This part turns a hand's pull into the jaw movement of a sheet shear: it pivots on a 14.9 mm bolt between two cheeks 14.06 mm apart and rolls on a fixed 40-tooth sector (module 4, 25°, tip radius 83.5 mm) at 108 mm centres. Measured from the bolt's axis, a 25 mm tube with a 20 mm bore, countersunk to 22.5 mm at its mouth, is to be fitted with its mouth at 29 mm and an M8 bolt through its rear wall at 57 mm, and the hand pulls 250 N at 432 mm. The tube's axis swings from 91° to 7° from the line of the pivots, with a solid stop against the sector's rim when raised; a disc spring, 31.5 mm across and 2.1 mm high when fitted, must sit between the hub and one cheek, and 2,000 parts are needed a year.

The hand's 108 Nm at a pitch radius of 28 mm puts 3.9 kN on the teeth, so they must be strong. The neck beside them blocks a gear cutter's run. Both points lead to an investment casting in 42CrMo4 with the teeth cast to shape, then quenched and tempered.

A swing of 84° uses only 3.3 tooth pitches of a 14-tooth wheel, so five gaps are enough. Backlash of 0.5 mm allows for cast flanks. Beside the teeth a heel, hollowed to the sector's rim, forms the raised stop.

The hub is 13.8 mm thick, with a 32 mm pocket 1.84 mm deep for the spring. A neck 12.8 mm thick leads out between the cheeks to a 26 mm collar, on which the tube rests. The stub is turned to 19.7 mm and is 55 mm long, so the tube's bore carries the bending and the bolt only keeps it on. A 3 mm hole oils the bore.

CAD program (OpenSCAD, mm):

```openscad
/* Pinion lever. */

$fn = 96;
eps = 0.01;

FIN_T = 14;
PLAY = 0.03;
BORE = 15;
OIL_D = 3;
CHEEK = FIN_T / 2 + PLAY;  // from the middle of the gap to the inner face of either cheek
MODULE = 4;
PINION_Z = 14;
SECTOR_Z = 40;
PRESSURE = 25;
ADDENDUM = 3.5;
BACKLASH = 0.5;
GAPS = 4;
PHASE = -5;
SPAN = MODULE * (PINION_Z + SECTOR_Z) / 2;
PINION_TIP = MODULE * PINION_Z / 2 + ADDENDUM;
SECTOR_TIP = MODULE * SECTOR_Z / 2 + ADDENDUM;
// degrees: the line of the pivots from a zero line on the jaw, and the tube's lean
// from the square to that zero line when the jaw is LIFT below wide open
OPEN = 21;
LEAN = 9.5;
LIFT = 4.5;
// the pinion's hollowed heel lies on the sector's rim when the blades are wide open
HEEL_R = 4;
HEEL_CUT = 1.2;
HEEL_AT = 33;
TUBE_D = 25;
HUB_R = 17.5;
HUB_T = FIN_T - 0.2;
LUG_TIP = 26;
NECK = 12;
COLLAR_D = 26;
COLLAR_T = 4;
COLLAR_TOP = 29;
STUB_D = 19.7;
STUB_L = 55;
STUB_ROOT = 1.2;
HANDLE_BOLT_UP = 28;
SPRING_FITTED = 2.1;
SPRING_SEAT = 32;

function spoke(radius, angle) = radius * [cos(angle), sin(angle)];
function degrees(a) = a * 180 / PI;
function heading(a, b) = atan2(b.y - a.y, b.x - a.x);

// Points of the arc that leaves a in the direction way and ends at b; b itself is left out.
function arc(a, way, b, steps = $fn / 4) =
    let (half_turn = (heading(a, b) - way + 540) % 360 - 180)
    [for (i = [0 : steps - 1])
        let (t = half_turn * i / steps)
        a + spoke(norm(b - a) * sin(t) / sin(half_turn), way + t)];

RATIO = PINION_Z / SECTOR_Z;
SPRING_SUNK = SPRING_FITTED - 2 * CHEEK + HUB_T;
RAISED = LEAN + LIFT / RATIO;  // degrees: the tube's lean when wide open, from the same square as LEAN
SECTOR = spoke(SPAN, 180 + OPEN - RAISED);  // the sector's centre, seen from the raised lever
PINION_GAPS = [for (k = [0 : GAPS]) 180 + OPEN + PHASE - LEAN + (k - 0.5) * 360 / PINION_Z];
HEEL = SECTOR + spoke(SECTOR_TIP + HEEL_R - HEEL_CUT, HEEL_AT - LIFT - RAISED);
NAPE = [-NECK - 5, 21];  // the hollow of the lever's neck, above the heel
NAPE_R = 5;
NECK_OUTLINE = [  // x, y, radius; hollows have a negative radius
    [0, 0, HUB_R - 0.5],
    [NECK + 12, 18, -12],
    [NECK - 2.5, COLLAR_TOP - 3, 2.5],
    [2.5 - NECK, COLLAR_TOP - 3, 2.5],
    [NAPE.x, NAPE.y, -NAPE_R],
    [HEEL.x, HEEL.y, HEEL_R],
    [-22, 3, HEEL_R]
];

// The outline of a row of rounds that are joined by tangents, drawn in by inset.
function belt(rounds, inset = 0) =
    let (
        n = len(rounds),
        ways = [for (i = [0 : n - 1])
            let (a = rounds[i], b = rounds[(i + 1) % n])
            heading(a, b) + asin((a.z - b.z) / norm([b.x - a.x, b.y - a.y]))]
    )
    [for (i = [0 : n - 1])
        let (
            centre = [rounds[i].x, rounds[i].y],
            r = rounds[i].z - inset,
            way = ways[(i + n - 1) % n],
            start = centre + spoke(r, way - 90),
            end = centre + spoke(r, ways[i] - 90)
        )
        each concat(arc(start, way, end), [end])];

// A plate with the outline of a belt and with filleted rims, centred on z = 0.
module belt_plate(rounds, thickness, fillet) {
    steps = $fn / 12;
    levels = [for (side = [-1, 1], k = [0 : steps])
        let (a = 90 * (k / steps + (side + 1) / 2))
        [fillet * (1 - sin(a)), side * (thickness / 2 - fillet) - fillet * cos(a)]];
    rings = [for (level = levels) belt(rounds, level[0])];
    n = len(rings[0]);
    m = len(levels);
    polyhedron(
        points = [for (j = [0 : m - 1], p = rings[j]) [p.x, p.y, levels[j][1]]],
        faces = concat(
            [[for (i = [0 : n - 1]) i]],
            [[for (i = [n - 1 : -1 : 0]) (m - 1) * n + i]],
            [for (j = [0 : m - 2], i = [0 : n - 1])
                let (a = j * n + i, b = j * n + (i + 1) % n)
                each [[a, a + n, b + n], [a, b + n, b]]]
        ),
        convexity = 6
    );
}

// One gap about +x: a full round root, and from the radius start two involute flanks of three arcs each.
function tooth_gap(teeth, start, tip) =
    let (
        base = MODULE * teeth / 2 * cos(PRESSURE),
        half = degrees((PI / 2 + BACKLASH / 2 / MODULE) / teeth - tan(PRESSURE)) + PRESSURE,
        radii = [for (k = [0, 0.2, 0.55, 1]) start + (tip + 0.5 - start) * k],
        points = [for (r = radii) spoke(r, half + degrees(tan(acos(base / r))) - acos(base / r))],
        way0 = half + degrees(tan(acos(base / start))),
        way1 = 2 * heading(points[0], points[1]) - way0,
        way2 = 2 * heading(points[1], points[2]) - way1,
        root = arc(points[0], way0 + 180, [points[0].x, -points[0].y]),
        end = points[3],
        flank = concat(
            arc(points[0], way0, points[1], 6),
            arc(points[1], way1, points[2], 6),
            arc(points[2], way2, end, 6),
            [end]
        ),
        mouth = [[tip + 3, -end.y], [tip + 3, end.y]],
        other_flank = [for (p = flank) [p.x, -p.y]]
    )
    concat(root, other_flank, mouth, [for (i = [len(flank) - 1 : -1 : 1]) flank[i]]);

PINION_GAP = tooth_gap(PINION_Z, 25.7, PINION_TIP);

// The hub with its teeth; the last is a short lug with a straight back.
module pinion_hub(thickness) {
    linear_extrude(thickness, center = true) {
        circle(HUB_R);
        intersection() {
            circle(PINION_TIP, $fn = 180);
            polygon(concat([[0, 0]], [for (a = PINION_GAPS) spoke(60, a)]));
        }
        // the lug's wedge runs one degree into the tooth beside it
        intersection() {
            circle(LUG_TIP, $fn = 180);
            polygon([[0, 0], spoke(60, PINION_GAPS[GAPS] - 1), [NECK - 3, -40], [NECK + 3, 0]]);
        }
    }
}

// With stock on the hub's faces and the stub; the teeth are cast to shape.
module pinion_casting(stock = 0) {
    difference() {
        union() {
            // neck and heel
            difference() {
                belt_plate(NECK_OUTLINE, HUB_T - 1, 2);
                translate([SECTOR.x, SECTOR.y, 0])
                    cylinder(r = SECTOR_TIP, h = 2 * HUB_T, center = true, $fn = 360);
            }
            // hub and teeth
            pinion_hub(HUB_T + 2 * stock);
        }
        for (angle = PINION_GAPS)
            rotate(angle)
                linear_extrude(2 * HUB_T, center = true)
                    polygon(PINION_GAP);
    }

    // collar and stub
    top = COLLAR_TOP + STUB_L + stock;
    stub = STUB_D / 2 + stock;
    collar_r = COLLAR_D / 2;
    collar_bottom = COLLAR_TOP - COLLAR_T;
    face = COLLAR_TOP + stock;
    rotate([-90, 0, 0])
        rotate_extrude()
            polygon(concat(
                [[0, collar_bottom]],
                arc([collar_r - 1.5, collar_bottom], 0, [collar_r, collar_bottom + 1.5]),
                [[collar_r, collar_bottom + 1.5], [collar_r, face]],
                arc([stub + STUB_ROOT, face], 180, [stub, face + STUB_ROOT]),
                [[stub, face + STUB_ROOT], [stub, top - 1.5], [stub - 1.5, top], [0, top]]
            ));
}

module lever() {
    difference() {
        pinion_casting();

        // bore
        cylinder(d = BORE, h = HUB_T + 2 * eps, center = true);

        // spring seat
        translate([0, 0, -HUB_T / 2 - eps])
            cylinder(d = SPRING_SEAT, h = SPRING_SUNK + eps);

        // oil hole, from the nape into the bore
        rotate([0, 90, atan2(NAPE.y, NAPE.x)])
            translate([0, 0, BORE / 3])
                cylinder(d = OIL_D, h = norm(NAPE) - BORE / 3);

        // handle bolt
        translate([-TUBE_D / 2, COLLAR_TOP + HANDLE_BOLT_UP, 0])
            rotate([0, 90, 0])
                cylinder(r = 4, h = TUBE_D);
    }
}

lever();
```
